This member forms one long edge of the base of a stackable steel container for castings. Heights are from the ground, lengths from the member's middle.

- It joins two corner columns whose facing sides are 1,397 mm apart.
- The floor plate rests on it at 152.8 mm. Fork guides, a centre prop and the two ends of a skid meet it from below at 102 mm, which is also where lift-truck forks bear.
- Two cross members meet its inner side at 243 mm each way from the middle.
- In a stack the container hangs from its columns, and each cross member then brings down 3.0 kN.
- It must not yield, even without help from the wall above.
- Forks strike and scrape it; the sheds are damp.
- 600 are needed a year, from a fabricator without press dies.

The floor and the fork plane leave exactly 50.8 mm of depth, which is a stock square tube. I use mild steel S235, sawn square to 1,397 mm and gauged to +0/−3 mm so that it always enters between the columns.

The wall thickness follows from the stacked case. Each cross member acts 455 mm from a column, so the moment is 3.0 kN × 455 mm = 1.37 kNm. With a 3 mm wall the section modulus is about 8.1 cm³ and the stress 169 MPa, against a yield of 235 MPa. A 2 mm wall would reach about 240 MPa and yield.

The closed square gives flat faces above, below and inside for the floor, props and cross members. It needs no holes or notches, so one saw cut at each end finishes it.

CAD program (CadQuery, mm):

```python
"""Long base rail, with its origin at the middle of the tube, 127.4 mm above the ground."""

import cadquery as cq

LENGTH = 1524
POST = 50.8
SLEEVE = 63.5
SLEEVE_WALL = 6
SLEEVE_PLAY = (SLEEVE - POST) / 2 - SLEEVE_WALL  # the post is clamped to the sleeve's inboard walls to weld
POST_Y = (LENGTH - SLEEVE) / 2 - SLEEVE_PLAY
LONG = 2 * POST_Y - POST
RAIL = 50.8
RAIL_R = 6
TUBE_WALL = 3


def tube(plane, length, w, h, wall, r):
    """A length of hollow section, centred on the plane."""
    outside = cq.Sketch().rect(w, h).vertices().fillet(r)
    inside = cq.Sketch().rect(w - 2 * wall, h - 2 * wall).vertices().fillet(r - wall)
    bore = cq.Workplane(plane).placeSketch(inside).extrude(length / 2, both=True)
    return cq.Workplane(plane).placeSketch(outside).extrude(length / 2, both=True).cut(bore)


length = LONG - 2 * SLEEVE_WALL

result = tube("YZ", length, RAIL, RAIL, TUBE_WALL, RAIL_R)
```
